The work table of a soldering robot rides on a saddle and carries either our board fixture or the customer's own jig, up to 5 kg, accelerating at 9 m/s². Datum: centre of the table's underside.

- Saddle: two legs, x ±60 to ±70, 100 mm long in y, with M5 threads at (±65, ±38).
- Axis cover: fixed to the frame between the legs, x ±57, with its top 4 mm below the table's underside.
- Jigs: M4 threads on a 40 mm grid, including (±80, ±60), which hold our fixture.
- Fixture: a flat plate of 186 × 150 mm that lies on the table. Three pin sleeves, 6.1 mm across, stick out 3 mm beneath it at (±50, −37.2) and (81.2, 0).

Jigs are changed often, so threads must last, and nothing may stand above the top face. Sag under the load should stay below 0.02 mm. Flux and solder splashes are normal. We build 300 a year.

Jigs need a flat face, so the table is an 8 mm 6061 plate, milled and anodised. Its 186 × 150 mm outline matches the fixture.

Twenty M4 holes, five by four on the 40 mm grid, go right through. Flux can be pushed out below. But bare 6061 wears under steel screws that come and go, so threads cut straight into it wouldn't last: all twenty holes are 4.2 mm drillings, tapped for stainless wire thread inserts M4 × 6 mm long that sit just below the face. The inserts go in after anodising, have their tangs broken off, and give one and a half diameters of thread. Jig screws must end within the plate, as the axis cover is only 4 mm beneath it. At 8 mm the plate is also stiff enough: 50 N in the middle of the 120 mm between the legs bends it 50 × 120³ / (48 × 69,000 × 6,400) = 0.004 mm.

The four M5 screws to the saddle sit in 9.5 mm counterbores, 5.3 mm deep, so their heads end 0.3 mm below the face and the fixture lies flat. That leaves 2.7 mm under each head. The inertia they hold is small: 5 kg × 9 m/s² = 45 N for the load.

Three 6.5 mm holes clear the fixture's pin sleeves.

CAD program (CadQuery, mm):

```python
"""Table."""

import cadquery as cq

SIDES = (-1, 1)
LEG_Y = (60, 70)
TABLE_W, TABLE_D, TABLE_T, GRID = 186, 150, 8, 40
WORK_W = 160
WORK_D = 100
PIN_Y = 66
WORK_Y = PIN_Y - 2 - WORK_D / 2
THRUST_PINS = [*((s * 50, WORK_Y - WORK_D / 2 - 1.2) for s in SIDES), (WORK_W / 2 + 1.2, 0)]  # the board springs them 0.3 aside
CLEAR = 5.5
COUNTERBORE = 9.5
TABLE_SCREWS = [(i * sum(LEG_Y) / 2, j * 38) for i in SIDES for j in SIDES]  # Cap screw M5x12

table = (
    cq.Workplane("XY")
    .box(TABLE_W, TABLE_D, TABLE_T, centered=(True, True, False))
    .edges("|Z")
    .fillet(3)
    .faces(">Z")
    .workplane(origin=(0, 0, TABLE_T))
    .rarray(GRID, GRID, 5, 4)
    .hole(4.2)  # M4 on a 40 grid, tapped for wire thread inserts 6 long
    .faces(">Z")
    .workplane(origin=(0, 0, TABLE_T))
    .pushPoints(THRUST_PINS)
    .hole(6.5)
    .faces(">Z")
    .workplane(origin=(0, 0, TABLE_T))
    .pushPoints(TABLE_SCREWS)
    .cboreHole(CLEAR, COUNTERBORE, 5.3)
)

result = table
```
